This pinion links the second and third stages of a servo's gear train. z = 0 is the shim under it.

- It turns on a hardened 2.00 mm pin held at both ends, with 0.01 to 0.02 mm of play, at about 2,100 rpm.
- It drives a 35-tooth wheel, module 0.4, shift −0.4, 9.0 mm away, z 1.7 to 3.5, at 3.5 : 1. At stall that mesh pushes back with 93 N at z 2.6.
- A separate wheel is pressed on between z 0 and 1.5 and brings 0.20 N m. Its rim hangs lower: its tooth force, 28 N, acts at z −2.25, opposite to the 93 N. The press closes a bore by up to 0.01 mm.
- The ceiling is at z 5.35.
- The gear must not tip on its pin.
- 3,000 are needed a year.

The two tooth forces oppose each other at different heights. Their resultant is 93 − 28 = 65 N, at (93 × 2.6 + 28 × 2.25) / 65 = 4.7 mm. The teeth end at 3.6, so a plain pinion would tip on its pin. A sleeve carries the bore on to 5.3, past that line, and still leaves 0.05 mm under the ceiling.

The sleeve is 3.2 mm across, just under the tooth root of 3.32, so the hob runs out over it.

Ten teeth of module 0.4 give the ratio; a shift of +0.4 keeps undercut small. At the lower end the teeth are turned down to 4.3 over 1.5 mm, with a tapered lead-in, as the toothed stub for the wheel.

The bore is 2.02, lapped after hardening. It leaves 0.65 mm of steel under the roots. The material is 16MnCr5, with a hardened case for flanks and bore.

CAD program (CadQuery, mm):

```python
"""Second pinion."""

import math
import cadquery as cq

SHIFT, PRESSURE_ANGLE, BACKLASH = 0.4, 20, 0.01  # backlash of each gear; the whole train leaves 0.5 degrees of play at the output
TOPPED = 0.9  # shortened teeth, for a tip land of 0.4 module or more
MODULE, TEETH = 0.4, 10
PIN_D = 2
GEAR_PLAY, BORE_CLOSURE = 0.01, 0.01  # a gear's running play on its pin, and what its bore closes when the wheel is pressed on
GEAR_BORE = PIN_D + GEAR_PLAY + BORE_CLOSURE  # reamed, and lapped to a gauge pin after hardening
LEAD_IN = 0.2
TAPER = 0.1
TAPER_L = 0.3
HAT_TOP = 1.5
SECOND_PINION_L, SECOND_STUB_D = 3.6, 4.3
SLEEVE_D, SLEEVE_L = 3.2, 1.7  # carries the second pinion's bore on past the line of its load

TIP_D = MODULE * (TEETH + 2 * TOPPED + 2 * SHIFT)
ROOT_D = MODULE * (TEETH - 2.5 + 2 * SHIFT)
WORKING_D = ROOT_D + MODULE / 2  # where the flanks end and the rounded root begins
BASE_D = MODULE * TEETH * math.cos(math.radians(PRESSURE_ANGLE))


def polar(radius, degrees):
    return radius * math.cos(math.radians(degrees)), radius * math.sin(math.radians(degrees))


def turned(*corners):
    """A turned piece, from the (diameter, height) corners of its section."""
    section = cq.Workplane("XZ").polyline([(d / 2, z) for d, z in corners]).close()
    return section.revolve(360, (0, 0), (0, 1))


def half_tooth(d):
    """Half the angle that an involute tooth spans at diameter d."""
    pressure = math.radians(PRESSURE_ANGLE)
    here = math.acos(min(BASE_D / d, 1))
    at_pitch = (math.pi / 2 + 2 * SHIFT * math.tan(pressure) - BACKLASH / MODULE) / TEETH
    return math.degrees(at_pitch + math.tan(pressure) - pressure - math.tan(here) + here)


def toothed():
    """The spur gear's outline, tooth by tooth from the one on +x."""
    step = 360 / TEETH
    middle = 0.6 * BASE_D + 0.4 * TIP_D

    def flank(d, side, turn):
        return polar(d / 2, turn + side * half_tooth(d))

    outline = cq.Workplane("XY").moveTo(*flank(WORKING_D, -1, 0))
    for k in range(TEETH):
        turn = k * step
        outline = (
            outline.lineTo(*flank(BASE_D, -1, turn))
            .threePointArc(flank(middle, -1, turn), flank(TIP_D, -1, turn))
            .threePointArc(polar(TIP_D / 2, turn), flank(TIP_D, 1, turn))
            .threePointArc(flank(middle, 1, turn), flank(BASE_D, 1, turn))
            .lineTo(*flank(WORKING_D, 1, turn))
            .threePointArc(polar(ROOT_D / 2, turn + step / 2), flank(WORKING_D, -1, turn + step))
        )
    return outline.close()


bore, edge, top = GEAR_BORE, LEAD_IN / 2, SECOND_PINION_L + SLEEVE_L

turned_away = turned(
    (SECOND_STUB_D - 2 * TAPER, 0),
    (TIP_D + 1, 0),
    (TIP_D + 1, HAT_TOP),
    (SECOND_STUB_D, HAT_TOP),
    (SECOND_STUB_D, TAPER_L),
)
sleeve = cq.Workplane("XY").circle(SLEEVE_D / 2).extrude(top)
bored = turned((0, 0), (bore + 2 * edge, 0), (bore, edge), (bore, top - edge), (bore + 2 * edge, top), (0, top))

result = toothed().extrude(SECOND_PINION_L).cut(turned_away).union(sleeve).cut(bored)
```
